A robot's charging dock has a thin formed plastic shell, open at the back, and a flat metal back plate. The shell is too thin to take screws, so something must be fixed inside it, near the rear edge, for the plate's four screws: two along the floor of the shell and two under its roof. One design should serve all four places.

Take the screw's axis and the plate's front face as datum. The shell's inner face lies 11.3 mm from the axis at the plate, and comes closer toward the front of the dock, by 1.5 degrees. The screws are 2.9 mm thread-forming ones and reach 11 mm past the plate. When the robot backs in too hard it pushes the shell with 180 N toward the plate, 54 mm above one of the floor screws and 10 mm to its side, so the fixing there takes most of it. There is free room all round. 400 a year.

The block turns a thin wall into something a screw can bite. It is sintered in PA12: thread-forming screws hold well in it, and 400 small blocks fit into print runs without a tool.

It is 30 mm wide and 20 mm deep, so the glued face has 600 mm². The robot pushes close to one block. Even if that one takes the whole 180 N, its glue bears 180 / 600 = 0.3 MPa of shear, which is still little for a structural adhesive.

The glued face slopes by 1.5 degrees, like the shell, and leaves an even 0.1 mm for the glue. A square block would touch along one edge only. Turned half round about the screw's axis, the same slope fits under the roof, so one shape serves all four places.

The hole is 2.3 mm and 14 mm deep, 3 mm more than the screw needs, so the screw never bottoms before the plate is tight. The block's rear face is flat and takes the plate directly. On the side away from the shell, 6 mm of material is left beyond the screw's axis.

CAD program (CadQuery, mm):

```python
"""Dock block."""

import math
import cadquery as cq

BOND = 0.1
PILOT = 2.3
DOCK_DRAFT = 1.5
DOCK_WALL = 2.7
DOCK_BLOCK_IN = 14


low, lean = DOCK_WALL + BOND - DOCK_BLOCK_IN, math.tan(math.radians(DOCK_DRAFT))
boss = (
    cq.Workplane("YZ")
    .polyline([(-20, low + 20 * lean), (0, low), (0, 6), (-20, 6)])
    .close()
    .extrude(15, both=True)
    .cut(cq.Workplane("XZ").circle(PILOT / 2).extrude(14))
)

result = boss
```
